- It holds the outer rings of a manipulator's slew bearings and carries the arm's head round them.
- All heights are from the column's top face. The fixed spindle's flange, 226 mm wide, ends at 25 mm.
- Inside: a seal 80 x 110 x 10 at the bottom; a 32014 bearing, 110 mm outside, its cup's back at 65 mm and facing up; a 32012, 95 mm outside, its cup's back at 151 mm and facing down. The spindle between them is up to 70 mm thick.
- Outside: the head drops on from above. Its floor plate has a 126 mm bore at 39.7 to 52.4 mm, its roof plate a 116 mm bore at 179.4 to 192.1 mm.
- A 132 mm cap with six 5.5 mm holes on a 105.5 mm circle must clamp the roof.
- The bearings are greased from the nose side.
- Load: 1.6 kN of weight, and 21 kN sideways at each plate, 30 kN at peaks.
- 40 a year.

Welding would pull the bearing seats out of round, so this housing is clamped in the head and can be turned to finished size. It is S235 hollow bar. The second seat runs in soft jaws, on the diameter that was cut with the first.

The outside steps down going up: 125.8 mm in the floor, 124 mm between, 115.8 mm in the roof. The head can therefore drop over it with 0.2 mm of play. The roof rests on the shoulder at 179.4 mm and takes the weight; the floor only bears sideways. The top ends 0.5 mm below the roof's face, so the cap presses on the roof and not on the housing.

Both seats are 0.02 mm under size and end on shoulders. Between them an 86 mm bore clears the spindle and holds grease, which enters by an M6 nipple thread at mid-height. Six M5 threads for the cap lie in the middle of the upper wall.

The model, in FreeCAD:

```python
"""Slew housing."""

import math
import FreeCAD as App
import Part
from FreeCAD import Vector

PLATE = 12.7
PITCH = {4: 0.7, 5: 0.8, 6: 1, 8: 1.25, 10: 1.5, 12: 1.75, 16: 2, 20: 2.5, 24: 3, 9.73: 0.907, 13.16: 1.337, 16.66: 1.337, 26.44: 1.814}
DECK_T = 38.1
FLOOR_GAP = 8
FORK_H = 91
POST_Z = FLOOR_GAP + PLATE
DECK_Z = POST_Z + FORK_H
FOOT_PLATE_T = 15.88
COLUMN_H = 1989
FLANGE_T = 18
DISC_T = 6.35
COLUMN_Z = DECK_Z + DECK_T + FOOT_PLATE_T
SPINDLE_Z = COLUMN_Z + COLUMN_H + FLANGE_T
SEAT_FIT = 0.02  # on the diameter: m6 under the cones, M7 round the cups
HOUSING_PLAY, CLAMP_DRAW = 0.2, 0.5  # a housing's play in the link's plates, and how far the slew's ends short of its cap
MAIN_BEARING = dict(bore=70, od=110, t=25, cup=19, angle=16.2, lean=14.6, rollers=26)  # 32014, the slew's lower one
SLEW_BEARING = dict(bore=60, od=95, t=23, cup=17.5, angle=16, lean=14.4, rollers=25)  # 32012
SLEW_LOW = 40
SLEW_HIGH = 174
HEAD_FLOOR_BORE, HEAD_ROOF_BORE, SLEW_HOUSING_D, SLEW_HOUSING_Z, SLEW_HOUSING_BORE = 126, 116, 124, 27, 86
CAP_PCD = 105.5
BRAKE_WH = 8
PLUNGER_H = 30
LINING_T = 4
BRAKE_GAP = 4  # from the open slew brake's lining to its disc under the head; 2.5 of it may go in tolerances
BRAKE_STACK = BRAKE_WH + PLUNGER_H + LINING_T + BRAKE_GAP
LINK = 152.4
LINK_Z = SPINDLE_Z + DISC_T + BRAKE_STACK - PLATE
HEAD_TOP = LINK_Z + LINK - SPINDLE_Z
SLEW_HOUSING_TOP = HEAD_TOP - CLAMP_DRAW
X = Vector(1, 0, 0)
Z = Vector(0, 0, 1)


def radial(radius, degrees, z=0):
    return Vector(radius * math.cos(math.radians(degrees)), radius * math.sin(math.radians(degrees)), z)


def circle_of(pcd, count, z=0, start=0):
    return [radial(pcd / 2, start + 360 * k / count, z) for k in range(count)]


def spin(profile):
    """Revolves (radius, z) corners about z."""
    points = [Vector(r, 0, z) for r, z in profile]
    half = Part.Face(Part.makePolygon(points + points[:1]))
    return half.revolve(Vector(0, 0, 0), Z, 360)


def tapped(at, way, d, length, depth=None):
    """The cutter of a blind thread so far into the solid, with its drill point; it starts 1 mm outside."""
    pitch = PITCH[d]
    core = round(d - pitch, 1)
    depth = depth or round(length + 2 * pitch + 0.3 * core, 1)
    cutter = spin([(0, -1), (d / 2, -1), (d / 2, length), (core / 2, length), (core / 2, depth - 0.3 * core), (0, depth)])
    cutter.Placement = App.Placement(at, App.Rotation(Z, way))
    return cutter


def slew_housing_profile():
    """The head's roof rests on its shoulder, and the cap clamps it there; the floor only bears sideways."""
    floor, body, roof = (HEAD_FLOOR_BORE - HOUSING_PLAY) / 2, SLEW_HOUSING_D / 2, (HEAD_ROOF_BORE - HOUSING_PLAY) / 2
    main, seat, clear = (MAIN_BEARING["od"] - SEAT_FIT) / 2, (SLEW_BEARING["od"] - SEAT_FIT) / 2, SLEW_HOUSING_BORE / 2
    low, band, shoulder, top = SLEW_HOUSING_Z, HEAD_TOP - LINK + PLATE + 2, HEAD_TOP - PLATE, SLEW_HOUSING_TOP
    a, b = SLEW_LOW + MAIN_BEARING["t"], SLEW_HIGH - SLEW_BEARING["t"]
    return [(main + 0.5, low), (floor - 1, low), (floor, low + 1), (floor, band), (body, band + 4), (body, shoulder - 0.3), (body - 0.3, shoulder), (roof, shoulder), (roof, top - 2), (roof - 0.7, top),
            (seat + 0.5, top), (seat, top - 1), (seat, b), (clear, b), (clear, a + 5), (main - 5, a + 5), (main - 5, a), (main, a), (main, low + 1)]


GREASE_Z = (SLEW_LOW + SLEW_HIGH) / 2
SLEW_HOUSING_HOLES = [tapped(at, Vector(0, 0, -1), 5, 12) for at in circle_of(CAP_PCD, 6, SLEW_HOUSING_TOP, 30)]
SLEW_HOUSING_HOLES.append(tapped(Vector(-SLEW_HOUSING_D / 2, 0, GREASE_Z), X, 6, 9, 24))

housing = spin(slew_housing_profile())
for hole in SLEW_HOUSING_HOLES:
    housing = housing.cut(hole)

result = housing
Part.show(result)
```
